In a robot's elbow, four 4.5 mm cables leave a 20 mm sleeve of 17 mm bore that turns 150° each way, right beside a running belt, and this piece must keep them off the belt and lead them out without chafing. Measured back from a bearing plate, the sleeve ends at 30 on the axis of a pulley that is 48.4 mm across with its belt and ends at 23, the belt beginning at 13.5, while a 33 mm motor pulley 68.2 below it ends at 24.5, above an adjusting plate whose screw heads reach 9.8. The bearing plate offers M4 threads 11 mm above the axis and 4.2 mm holes 2 below it, each 35.5 to both sides; the cables already carry their plugs when this goes on, and 300 a year are wanted without a mould.

A shell, a bearing and a flared duct in one light piece suit PA12 powder printing, which needs no mould and slides well on the sleeve.

The shell follows both pulleys with 2.5 mm walls, 55 mm across inside at the large one and 41 at the small. Over the adjusting plate its skirt starts at 11 mm, clear of the screw heads but still below the belt.

The sleeve's end turns in a 20.3 mm bush, 6 long. Behind it stands a fixed bell mouth with a 16.4 mm throat and an 8 mm radius, so the cables bend over a smooth edge that doesn't turn. They can't be threaded with plugs on, so a 3.6 mm slit at the top lets each 4.5 mm cable be pushed in and keeps it there.

Two pegs locate the guard, and two screws hold its 4 mm ears.

CAD program (build123d, mm):

```python
"""Belt guard. Keeps the wrist's leads off the belt. The sleeve's rear end turns in its bush. The leads are pushed in through the slit at its top,
and leave backward by its bell mouth, which doesn't turn. z runs back along the sleeve's axis, with the bearing plate's face at z = 32, and x points up"""

import math
from typing import NamedTuple
from build123d import *

UPRIGHT = Plane.XY
LEAD = 0.5
RAMP = 20
CLEARANCE = {3: 3.4, 4: 4.5, 5: 5.5, 6: 6.6, 8: 9, 10: 11}
COUNTERBORE = {3: 6, 4: 8, 5: 10, 6: 11, 8: 14, 10: 18}
DRILL_POINT = 140
PRINTED_WALL, PRINTED_PLAY = 2.5, 0.3
J4_MOTOR_FACE = 32
J4_CENTRES = 68.2
FLOAT = 0.5
SLEEVE = 20
SLEEVE_END = 62
SLEEVE_BUSH = 6
GUARD_EAR = 10
GUARD_EAR_THICK = 4
COMB_MOUTH = 0.8
BELT_GUARD, BELT_GUARD_SMALL, BELT_GUARD_SKIRT, BELT_GUARD_ROOF = 60, 46, 43, 61
BELT_GUARD_SCREW, BELT_GUARD_PEG, PEG, BELL, BELL_THROAT = (11, 35.5), (-2, 35.5), 4, 8, 16.4  # the bell mouth's radius, and its bore
LIGHT_LEAD = 4.5


class Holes(NamedTuple):
    """Like holes at spots of a plane. They start at a station on its normal and run one way (1 or -1)."""
    plane: Plane
    spots: list
    at: float
    way: int
    d: float
    depth: float
    thread: int = 0
    tapped: float = 0
    sink: float = 0
    sunk: float = 0
    reamer: float = 0
    reamed: float = 0
    point: float = DRILL_POINT

    def places(self, down=0.0):
        """One for each hole, so far down it, with z pointing out."""
        return [Plane(self.plane.from_local_coords((u, v, self.at + self.way * down)), self.plane.x_dir, self.plane.z_dir * -self.way).location for u, v in self.spots]


def corners(u, v, about=(0, 0)):
    return [(about[0] + a * u, about[1] + b * v) for a, b in ((1, 1), (-1, 1), (-1, -1), (1, -1))]


def clear(plane, spots, at, way, size, through, sunk=0.0, sink=0.0):
    return Holes(plane, spots, at, way, CLEARANCE[size], through + 0.5, sink=(sink or COUNTERBORE[size]) if sunk else 0, sunk=sunk)


def outline(points):
    """A sketch through corners (u, v), or (u, v, radius) if rounded."""
    with BuildSketch() as sketch:
        Polygon(*[p[:2] for p in points], align=None)
        for u, v, radius in (p for p in points if len(p) > 2):
            fillet(sketch.vertices().sort_by_distance((u, v, 0))[0], radius)
    return sketch.sketch


def oblong(wide, high, radius, at=(0, 0)):
    return outline([(*p, radius) if radius else p for p in corners(wide / 2, high / 2, at)])


def discs(d, spots=((0, 0),)):
    with BuildSketch() as sketch:
        with Locations(*spots):
            Circle(d / 2)
    return sketch.sketch


def pad(sketch, plane, start, end, taper=0.0, mode=Mode.ADD):
    """Extrudes a sketch between two stations."""
    extrude(plane.offset(start).from_local_coords(sketch), abs(end - start), dir=plane.z_dir * math.copysign(1, end - start), taper=taper, mode=mode)


def pocket(sketch, plane, start, end, taper=0.0):
    pad(sketch, plane, start, end, taper, Mode.SUBTRACT)


def spin(profile, plane=UPRIGHT, mode=Mode.ADD):
    """Revolves corners (radius, station) about the plane's normal."""
    side = Plane(plane.origin, plane.x_dir, -plane.y_dir)
    revolve(side.from_local_coords(outline(profile)), Axis(plane.origin, plane.z_dir), mode=mode)


class Turned(NamedTuple):
    """A round piece about z: its outside and its bore as (start, diameter, end, diameter, end, ...), rising."""
    outside: tuple
    inside: tuple = ()
    lead: float = LEAD
    ramp: tuple = ()  # (diameter, z, depth) of the corner that a seal passes

    def profile(self):
        """Corners (radius, z), up the outside and down the bore, with a chamfer on each outer corner."""
        def steps(row):
            return [(row[k] / 2, row[k + side]) for k in range(1, len(row), 2) for side in (-1, 1)]
        points = steps(self.outside) + steps(self.inside or (self.outside[0], 0, self.outside[-1]))[::-1]
        out = []
        for a, b, c in zip(points[-1:] + points, points, points[1:] + points[:1]):
            u, v = Vector(b) - Vector(a), Vector(c) - Vector(b)
            lead = min(self.lead, 0.4 * u.length, 0.4 * v.length) if b[0] and u.cross(v).Z > 0 else 0
            before, after = [self.ramp[2] / (math.tan(math.radians(RAMP)) if side.Y else 1) if self.ramp[:2] == (2 * b[0], b[1]) else lead for side in (u, v)]
            out += [tuple(Vector(b) - u.normalized() * before)[:2], tuple(Vector(b) + v.normalized() * after)[:2]] if before else [b]
        return out


def drill(*sets):
    bits = []
    for h in sets:
        r, above = h.d / 2, 0.5 if h.sunk else 1.5
        steps = [(h.sink / 2, above), (h.sink / 2, -h.sunk), (r, -h.sunk)] if h.sunk else [(r, above)]
        for d, deep in ((h.thread, h.tapped), (h.reamer, h.reamed)):
            steps = [(d / 2, above), (d / 2, -deep), (r, -deep)] if d else steps
        with BuildPart() as bit:
            spin([(0, above), *steps, (r, -h.depth), (0, -h.depth - r / math.tan(math.radians(h.point / 2)))])
        bits += [place * bit.part.solid() for place in h.places()]
    add(bits, mode=Mode.SUBTRACT)


BELT_GUARD_SPOTS, PEG_SPOTS = ([(u, side * v) for side in (1, -1)] for u, v in (BELT_GUARD_SCREW, BELT_GUARD_PEG))
BELT_GUARD_HOLES = clear(UPRIGHT, BELT_GUARD_SPOTS, J4_MOTOR_FACE + GUARD_EAR_THICK, -1, 4, GUARD_EAR_THICK)


def wrap(first, second, centres):
    """The outline round two circles, the first at the origin and the second along x."""
    ahead, angle = 180 * (centres < 0), math.degrees(math.acos((first - second) / 2 / abs(centres)))
    with BuildSketch() as sketch:
        with BuildLine():
            near, far = CenterArc((0, 0), first / 2, ahead + angle, 360 - 2 * angle), CenterArc((centres, 0), second / 2, ahead - angle, 2 * angle)
            Line(near @ 1, far @ 0)
            Line(far @ 1, near @ 0)
        make_face()
    return sketch.sketch


under, throat, bush, lip = BELT_GUARD_ROOF - PRINTED_WALL, BELL_THROAT / 2, (SLEEVE + PRINTED_PLAY) / 2, SLEEVE_END + FLOAT
start, end, side = BELT_GUARD_PEG[0] - GUARD_EAR / 2, BELT_GUARD_SCREW[0] + GUARD_EAR / 2, BELT_GUARD_SCREW[1] + GUARD_EAR / 2
with BuildPart() as part:
    pad(wrap(BELT_GUARD, BELT_GUARD_SMALL, -J4_CENTRES), UPRIGHT, J4_MOTOR_FACE, BELT_GUARD_ROOF)
    fillet(part.edges().group_by(Axis.Z)[-1], 2)
    pocket(oblong(2 * J4_CENTRES, 2 * BELT_GUARD, 0, (start - J4_CENTRES, 0)), UPRIGHT, J4_MOTOR_FACE, BELT_GUARD_SKIRT)
    pad(oblong(end - start, 2 * side, 4, ((start + end) / 2, 0)), UPRIGHT, J4_MOTOR_FACE, J4_MOTOR_FACE + GUARD_EAR_THICK)
    pocket(wrap(BELT_GUARD - 2 * PRINTED_WALL, BELT_GUARD_SMALL - 2 * PRINTED_WALL, -J4_CENTRES), UPRIGHT, J4_MOTOR_FACE, under)
    pocket(discs(2 * bush + PRINTED_WALL), UPRIGHT, under, BELT_GUARD_ROOF)
    spin([(bush, SLEEVE_END - SLEEVE_BUSH + LEAD), (bush + LEAD, SLEEVE_END - SLEEVE_BUSH), (throat + BELL + PRINTED_WALL, SLEEVE_END - SLEEVE_BUSH), (throat + BELL + PRINTED_WALL, lip + BELL + 1, 2),
          (throat, lip + BELL + 1, BELL), (throat, lip), (bush, lip)])
    pocket(oblong(BELT_GUARD, COMB_MOUTH * LIGHT_LEAD, 0, (BELT_GUARD / 2, 0)), UPRIGHT, J4_MOTOR_FACE, lip + BELL + 1)
    with BuildPart(mode=Mode.PRIVATE) as peg:
        spin(Turned((J4_MOTOR_FACE - 1.5 * PEG, PEG, J4_MOTOR_FACE + 1)).profile())
    with Locations(*PEG_SPOTS):
        add(peg.part)
    drill(BELT_GUARD_HOLES)

result = part.part
```
